This part hangs a small air cylinder by its nose, so that it can tilt about 16 degrees behind a toggle clamp. It sits on a block 31 mm long and 44 mm wide; the centre of the block's top is the datum. The tilting axis runs across the block, 44 mm behind the datum and 30.5 mm above it. On each side a 9.6 mm journal runs outward from the 25 mm cylinder head to a flange 22.6 mm from the middle plane, and the cylinder must float about 0.6 mm sideways. Each journal is a separate sleeve, put in from outside and screwed to the head. The clamp's 2 mm feet stand on the part and reach 17.3 mm each side. They share four M4 x 12 screws, at 11 mm lengthways and 10.5 mm across, and two 3 mm dowels, 6.5 mm each way lengthways and 14 mm to one side. The cylinder pushes with 188 N. We need 40 a year, for indoor use.

Two separate cheeks would have to be lined up at every assembly. One U keeps both journal holes on one axis, since they are reamed together after bending.

The load is small: 188 N gives under 7,000 N mm at the root of two cheeks 31 mm long, under 10 MPa. S235 sheet of 2.5 mm is enough, laser cut and bent. It also leaves 12 - 2 - 2.5 = 7.5 mm of screw in the block.

The U is 44 mm wide outside, so its cheeks end 0.6 mm short of the flanges, which is the float asked for. With a 2 mm inside bend radius, the flat floor reaches 17.5 mm each side and just takes the clamp's feet. The journal holes are 9.8 mm, in eyes of 7 mm radius, and the cheeks taper back to them from the block. Dowel holes of 3.05 mm slip over the pins. Their edges are only 2 mm from a bend, which would pull them out of shape, so they are drilled and reamed after bending.

The part in FreeCAD (millimetres):

```python
"""Cylinder bracket. One U, so that both trunnion holes are reamed in line and stay so."""

from math import atan2, cos, dist, radians, sin
import FreeCAD as App
import Part
from FreeCAD import Vector

CLEARANCE = {3: 3.4, 4: 4.5, 5: 5.5}
PLATE_T = 18
CLAMP_Y = 92  # the clamp's middle plane
RISER, RISER_AT = (31, 44, 22), (81.5, CLAMP_Y)
CLAMP_HOLES = [(x, y) for x in (-11, 11) for y in (-10.5, 10.5)]  # close to the clamp's own uprights, so its feet bend little
CLAMP_DOWELS = [(x, 14) for x in (-6.5, 6.5)]  # through one of the clamp's feet and this bracket into the riser, the block below
CLAMP_DOWEL_SLIP = 3.05
MOUNT_Z = PLATE_T + RISER[2]
PIVOT_T = (37.5, 70.5)
BRACKET_T, BRACKET_R, BRACKET_EYE, BRACKET_TOE, BRACKET_TOE_R, BRACKET_HOLE = 2.5, 2, 7, 10.5, 4, 9.8
BRACKET_OUT = RISER[1] / 2


def strip(half, floor, thickness, radius):
    """The bent sheet: a floor and its two bends, up to where the cheeks begin."""
    root = thickness + radius

    def point(y, z):
        return Vector(-half, y, z)

    def line(a, b):
        return Part.LineSegment(point(*a), point(*b)).toShape()

    def bend(side, r):
        y, d = side * floor / 2, r * cos(radians(45))
        return Part.Arc(point(y + side * r, root), point(y + side * d, root - d), point(y, root - r)).toShape()

    edge = floor / 2
    wire = Part.Wire([
        bend(-1, root),
        line((-edge, 0), (edge, 0)),
        bend(1, root),
        line((edge + root, root), (edge + radius, root)),
        bend(1, radius),
        line((edge, thickness), (-edge, thickness)),
        bend(-1, radius),
        line((-edge - radius, root), (-edge - root, root)),
    ])
    return Part.Face(wire).extrude(Vector(2 * half, 0, 0))


def tangent(point, centre, radius, side):
    """Where a line from the point touches the circle; side 1 or -1."""
    reach = dist(point, centre)
    angle = atan2(point[1] - centre[1], point[0] - centre[0]) + side * atan2((reach ** 2 - radius ** 2) ** 0.5, radius)
    return centre[0] + radius * cos(angle), centre[1] + radius * sin(angle)


def bracket_cheek(y):
    """The bracket's side, above its bend; x from the riser's middle, z up from its top."""
    half, root = RISER[0] / 2, BRACKET_T + BRACKET_R
    toe, heel = (half, BRACKET_TOE), (-half, root)
    outline = [tangent(heel, eye, BRACKET_EYE, -1), heel, (half, root), toe, tangent(toe, eye, BRACKET_EYE, 1)]
    points = [Vector(x, y, z) for x, z in outline]
    edges = [Part.LineSegment(a, b).toShape() for a, b in zip(points, points[1:])]
    edges.append(Part.Arc(points[-1], Vector(eye[0] - BRACKET_EYE, y, eye[1]), points[0]).toShape())
    cheek = Part.Face(Part.Wire(edges)).extrude(Vector(0, BRACKET_T, 0))
    corner = [e for e in cheek.Edges
              if abs(e.CenterOfMass.x - toe[0]) < 0.01 and abs(e.CenterOfMass.z - toe[1]) < 0.01]
    return cheek.makeFillet(BRACKET_TOE_R, corner)


BRACKET_FLOOR = 2 * (BRACKET_OUT - BRACKET_T - BRACKET_R)

eye = (PIVOT_T[0] - RISER_AT[0], PIVOT_T[1] - MOUNT_Z)
bracket = strip(RISER[0] / 2, BRACKET_FLOOR, BRACKET_T, BRACKET_R)
bracket = bracket.multiFuse([bracket_cheek(-BRACKET_OUT), bracket_cheek(BRACKET_OUT - BRACKET_T)]).removeSplitter()

holes = [Part.makeCylinder(BRACKET_HOLE / 2, 2 * BRACKET_OUT + 2, Vector(eye[0], -BRACKET_OUT - 1, eye[1]), Vector(0, 1, 0))]
for x, y in CLAMP_HOLES:
    holes.append(Part.makeCylinder(CLEARANCE[4] / 2, BRACKET_T + 2, Vector(x, y, -1)))
for x, y in CLAMP_DOWELS:
    holes.append(Part.makeCylinder(CLAMP_DOWEL_SLIP / 2, BRACKET_T + 2, Vector(x, y, -1)))

result = bracket.cut(holes)
Part.show(result)
```
